The fan of a floor robot blows about 7 L/s into an open trough, and the flat underside of the deck forms its roof. The trough's rim, 1.5 mm thick, ends 2.1 mm below the deck, and this piece must close that gap and take some of the noise. From the rim's front inboard corner, across and rearward, its outer edge runs through (0, 0), (24.4, 0), (46.4, 20.9), (46.4, 77.5), (-24.7, 77.5) and (0, 40.9). The rear edge, at 77.5, is the air's way out and has no wall. The deck is lifted off for repairs and must seal again afterwards. 100,000 a year.

Both tasks suit one sheet of soft foam, cut on a steel-rule die and stuck to the deck. It is 3 mm thick, so the rim presses 0.9 mm into it, 30 percent: enough to seal over moulding errors, and little enough that the foam recovers when the deck comes off.

The sheet reaches 1.5 mm past the rim's outer edge, so it need not be placed exactly. I leave it whole over the trough instead of cutting a narrow gasket. The area between the walls then soaks up noise, and one broad piece is easier to lay than a floppy ring.

Toward the outlet, from 67.9 mm rearward, the middle is cut away and only a strip about 4.7 mm wide follows each wall. That gives the leaving air 3 mm more height where it turns out.

The part in FreeCAD (millimetres):

```python
"""Exhaust foam. Under the deck, it seals the exhaust trough and deadens the fan's noise.
The rim's front inboard corner lies at x = 40.1, y = -5.9; x points outboard and y rearward. The face at z = 3 is stuck to the deck."""

import math
import FreeCAD as App
import Part
from FreeCAD import Vector

THIN = 1.7  # how far the strips near the outlet reach inward past the rim
EXHAUST_X = (40.1, 64.5)
EXHAUST_Y = (-5.9, 30)
EXHAUST_FLARE, EXHAUST_END, EXHAUST_FOAM_T = (86.5, 15), 71.6, 3  # the trough's outboard corner, its open rear end, and the foam's thickness
SPREAD_Y, SPREAD_ANGLE, EXHAUST_FOAM_END = 35, 34, 62  # the trough's inboard wall slants from this y on; the foam leaves its end clear


def spread(y, inset=0):
    """A place on the exhaust's slanted wall, moved square to the wall by the inset."""
    angle = math.radians(SPREAD_ANGLE)
    return EXHAUST_X[0] + inset / math.cos(angle) - (y - SPREAD_Y) * math.tan(angle), y


def cut_sheet(points, thickness):
    corners = [Vector(x, y, 0) for x, y in points]
    outline = Part.makePolygon(corners + corners[:1])
    return Part.Face(outline).extrude(Vector(0, 0, thickness))


(x0, x1), (y0, _), (x2, y2) = EXHAUST_X, EXHAUST_Y, EXHAUST_FLARE
grow = 1.5
clear = THIN + 1.5
flare_angle = math.atan2(y2 - y0, x2 - x1)

result = cut_sheet([
    (x0 - grow, y0 - grow),
    (x1 + grow * math.tan(flare_angle / 2), y0 - grow),
    (x2 + grow, y2 - grow * math.tan((math.pi / 2 - flare_angle) / 2)),
    (x2 + grow, EXHAUST_END),
    (x2 - clear, EXHAUST_END),
    (x2 - clear, EXHAUST_FOAM_END),
    spread(EXHAUST_FOAM_END, clear),
    spread(EXHAUST_END, clear),
    spread(EXHAUST_END, -grow),
    (x0 - grow, SPREAD_Y - grow * math.tan(math.radians(SPREAD_ANGLE) / 2)),
], EXHAUST_FOAM_T)
Part.show(result)
```
